- Joins a drone's front arm tube to its folding joint.
- Datum: centre of the bracket's flat stop face; x out along the arm, y toward the hinge.
- Hinge: upright 4 mm pin at (-7, 14.5) in a fork 10 mm high. A bush flange and a washer take 0.8 mm of that. The fork's floor is at y = 10.2.
- The arm folds 113 degrees toward the hinge side and must stop there on the fork's floor.
- Latch: a 3.96 mm upright pin, centred at (35.0, -12.6) when shut, swings about (4.5, -18.0). It must hold the arm open without rattle in flight, and load must not open it.
- Carbon tube 18 mm outside, 16 inside, glued in. An M3 screw crosses sleeve and tube in a nylon liner 4 mm outside. Leads with a plug need a 13 mm way through, which a nylon bush lines to 12.
- Load: 22 N upward, 198 mm out.
- Rain and grit.
- 600 pieces a year.

The thrust bends the joint with 22 x 198 = 4.4 N m. A flange 24 wide and 23 mm high takes it on its edge, 11.5 mm from the middle, so hinge and latch each hold about 190 N. Play here would shake the whole arm, so I mill the sleeve from 6061-T6 and ream the hinge bore.

A 9 mm tongue fills the fork with 0.2 mm to spare. Its heel lies 4.3 mm from the hinge axis and lands flat on the fork's floor at 113 degrees.

On the other side a 5 mm thick rib ends in a nose that bears on the latch pin. It works in compression: 190 N on 5 x 5.1 mm is 7.5 MPa. Its face is undercut by 1.5 degrees, so load pulls the pin inward. The round pin touches that face only along a 5 mm line, with a peak of about 600 MPa at full thrust. 6061-T6 begins to yield under such a line at about 460 MPa, so the face beds in by a micrometre or so, which the latch can spare.

The nose stands 0.08 mm clear of the shut pin, so that the latch can close. Thrust takes this up in flight: in hover each arm lifts a quarter of 3.5 kg, or 8.6 N. About 2 N of that is the weight of its own motor, propeller and housing, so 6.6 x 198 / 11.5 = 114 N draws hinge and latch tight. The latch has no adjustment, so the hinge bore, the nose's face and the stop face must lie within 0.02 mm of their places. A 0.1 mm grain of grit on the stop face takes up more than the 0.08 mm and can keep the latch from shutting, so wipe sleeve and bracket there before unfolding, and do not fly unless the lever lies on its stop.

The tube sits 23 mm deep in an 18.1 mm bore inside a 22 mm barrel, with a cross hole for a screw. Glue fills the 0.1 mm of play. The sleeve is anodised, and with the glue this keeps the carbon off bare aluminium in the rain. The cross hole is 4.1 mm, for the screw's liner. The screw stands in the middle of the leads' way and leaves 6 mm on either side, so leads and plug go through before it does.

The part in CadQuery (millimetres):

```python
"""Root sleeve."""

import math
import cadquery as cq

FRONT_FOLD = 113
CUTTER_R = 2.1
BRACKET_W = 24
CABLE_WAY = 13
HINGE = (-7, 14.5)
KNUCKLE_R = 4
TONGUE_W = 9
HEEL, HEEL_RAMP, HEEL_BLEND = [(-5.8, -4.3, 0.8), (-3.3, -4.3)], 3, 6  # about the hinge, as folded: the tongue's heel then lies on the fork's floor
PIN_HOLE = 4
PIN_PLAY = 0.04
PIN_LEAD = 0.3
PIN_D = PIN_HOLE - PIN_PLAY
SLEEVE_D, SLEEVE_L, SLEEVE_FLANGE, SLEEVE_H, SLEEVE_R = 22, 28, 4, 23, 4
SLEEVE_SEAT, SLEEVE_BOLT, SPOT_D, SPOT_Z = 5, 17.5, 9, 10.3  # the spot face takes a 5.5 socket spanner
LINER_HOLE = 4.1
RIB_T, RIB_BLEND, HOOK_IN, HOOK_OUT, HOOK_RELIEF = 5, 3.2, -10.3, -15.4, 10.2  # the hook under the lever; RELIEF: a radius about the tube
HOOK_UNDERCUT = 1.5
HOOK_PLAY = 0.08
LEVER_PIVOT = (4.5, -18)
LEVER_ANGLE = 10
LEVER_CATCH = 31
TUBE_BORE = 18.1
LEAD_IN = 0.4


def turned(point, degrees, about=(0, 0)):
    c, s = math.cos(math.radians(degrees)), math.sin(math.radians(degrees))
    return (about[0] + point[0] * c - point[1] * s, about[1] + point[0] * s + point[1] * c)


def outline(corners):
    """A polygon of (x, y) or (x, y, radius)."""
    points = [c[:2] for c in corners]
    sketch = cq.Sketch().polygon(points + points[:1])
    for x, y, radius in (c for c in corners if len(c) > 2):
        sketch = sketch.reset().vertices(cq.selectors.NearestToPointSelector((x, y, 0))).fillet(radius)
    return sketch.reset()


def socket_bore(d, depth):
    """A flat-bottomed seat for a tube from the sleeve's mouth, with its lead-in."""
    return (
        cq.Workplane("XY")
        .polyline([
            (SLEEVE_L, 0),
            (SLEEVE_L, d / 2 + LEAD_IN),
            (SLEEVE_L - LEAD_IN, d / 2),
            (SLEEVE_L - depth, d / 2),
            (SLEEVE_L - depth, 0),
        ])
        .close()
        .revolve(360, (0, 0, 0), (1, 0, 0))
    )


def on_lever(u, v):
    return turned((u, v), LEVER_ANGLE, LEVER_PIVOT)


def on_hook(y):
    return (HOOK_CENTRE[0] + math.sqrt(HOOK_R**2 - (y - HOOK_CENTRE[1]) ** 2), y)


HOOK_R, HOOK_CENTRE = LEVER_CATCH - PIN_D / 2 - HOOK_PLAY, turned((-LEVER_CATCH, 0), LEVER_ANGLE + HOOK_UNDERCUT, on_lever(LEVER_CATCH, 0))
fold = FRONT_FOLD

heel = [(*turned(p[:2], -fold, HINGE), *p[2:]) for p in HEEL] + [turned((0, -KNUCKLE_R), HEEL_BLEND - fold, HINGE)]
half = BRACKET_W / 2
plan = (
    cq.Workplane("XY", origin=(0, 0, -SLEEVE_H))
    .moveTo(*on_hook(HOOK_IN))
    .lineTo(SLEEVE_L, HOOK_IN)
    .lineTo(SLEEVE_L, half)
    .lineTo(0, half)
    .lineTo(0, -half)
    .lineTo(12, -half)
    .lineTo(20, HOOK_OUT)
    .lineTo(*on_hook(HOOK_OUT))
    .threePointArc(on_hook((HOOK_IN + HOOK_OUT) / 2), on_hook(HOOK_IN))
    .close()
    .extrude(2 * SLEEVE_H)
    .edges(cq.selectors.NearestToPointSelector((SLEEVE_L, HOOK_IN, 0)))
    .fillet(CUTTER_R)
    .edges(cq.selectors.NearestToPointSelector((12, -half, 0)))
    .fillet(6)
)

# barrel and rib
rib_root = -math.sqrt((SLEEVE_D / 2) ** 2 - (RIB_T / 2) ** 2)
barrel = (
    cq.Workplane("YZ")
    .circle(SLEEVE_D / 2)
    .extrude(2 * SLEEVE_L)
    .union(cq.Workplane("YZ").center(-SLEEVE_D / 2, 0).rect(SLEEVE_D, RIB_T).extrude(2 * SLEEVE_L))
    .edges("|X")
    .edges(cq.selectors.BoxSelector((0, rib_root - 0.1, -RIB_T), (2 * SLEEVE_L, rib_root + 0.1, RIB_T)))
    .fillet(RIB_BLEND)
)
flange = cq.Workplane("YZ").rect(BRACKET_W, SLEEVE_H).extrude(SLEEVE_FLANGE).edges("|X").fillet(SLEEVE_R)

# tongue
tongue_plan = (
    outline([turned((KNUCKLE_R, 0), -68, HINGE), (0, half + 1, CUTTER_R), (0, half - 4), (SLEEVE_FLANGE, half - 4), (SLEEVE_FLANGE, HINGE[1] + KNUCKLE_R, 5),
             (HINGE[0] + HEEL_RAMP, HINGE[1] + KNUCKLE_R, CUTTER_R), *heel, HINGE])
    .push([HINGE])
    .circle(KNUCKLE_R)
    .circle(PIN_HOLE / 2, mode="s")
    .reset()
    .clean()
)
tongue = (
    cq.Workplane("XY", origin=(0, 0, -TONGUE_W / 2))
    .placeSketch(tongue_plan)
    .extrude(TONGUE_W)
    .edges("%CIRCLE")
    .filter(lambda e: abs(e.radius() - PIN_HOLE / 2) < 1e-4)
    .chamfer(PIN_LEAD)
)

sleeve = (
    barrel.union(flange)
    .intersect(plan)
    .union(tongue)
    .cut(cq.Workplane("YZ").circle(CABLE_WAY / 2).extrude(SLEEVE_L))
    .cut(socket_bore(TUBE_BORE, SLEEVE_L - SLEEVE_SEAT))
    .cut(cq.Workplane("YZ", origin=(SLEEVE_L, 0, 0)).circle(HOOK_RELIEF).extrude(SLEEVE_L))
)
for way in (1, -1):
    spot = cq.Workplane(cq.Plane((SLEEVE_BOLT, 0, way * SLEEVE_D / 2), (1, 0, 0), (0, 0, way)))
    sleeve = sleeve.copyWorkplane(spot).cboreHole(LINER_HOLE, SPOT_D, SLEEVE_D / 2 - SPOT_Z, SLEEVE_D / 2)

result = sleeve
```
